This part closes the lower end of a small upright steam boiler and carries it. The boiler's wall is a stainless tube, 139.7 mm outside and 3 mm thick, welded on centrally. Measured from the tube's axis, four M6 screws stand at ±55 mm across and ±78 mm along; they pass down through spacers to the cabinet's floor.

Two G1/4 male fittings, for feed water and blow-down, enter from below, 48 mm from the axis and 60° apart. The cabinet's side wall is 77 mm from the axis. The boiler's relief valve opens at 4 bar, with water and steam at about 150 °C inside, and the full boiler weighs about 12 kg. 300 a year are needed.

One plate serves as end and foot, which saves a bracket and its welds. It is laser-cut from 8 mm 316, then drilled and tapped.

Four bar pushes on it with 5.6 kN. Taken as a freely supported disc, it is stressed to 1.24 × 0.4 × 66.85² / 8² = 35 MPa, so strength would allow less. The thickness is set by the pipe threads: 8 mm gives G1/4 nearly six turns without welded sockets.

The plate is 142 mm wide, which leaves about 1 mm outside the tube for the weld and stays clear of the cabinet's wall. Along the other axis it runs to 180 mm, so that the 6.6 mm screw holes lie outside the tube with 8.7 mm of metal to the edge. The corners are rounded to 10 mm.

The part in CadQuery (millimetres):

```python
"""Generator base."""

from math import cos, radians, sin
import cadquery as cq

G14 = 13.16
GEN_PORT = 48
GEN_BASE_T = 8
GEN_BASE_PORTS = dict(feed=270, blowdown=330)
GEN_BOLTS = [(x, y) for x in (-55, 55) for y in (-78, 78)]


def polar(r, angle):
    return (r * cos(radians(angle)), r * sin(radians(angle)))


result = (
    cq.Workplane("XY")
    .rect(142, 180)
    .extrude(GEN_BASE_T)
    .edges("|Z")
    .fillet(10)
    .faces(">Z")
    .workplane(origin=(0, 0, GEN_BASE_T))
    .pushPoints(GEN_BOLTS)
    .hole(6.6)
    .pushPoints([polar(GEN_PORT, angle) for angle in GEN_BASE_PORTS.values()])
    .hole(G14)
)
```
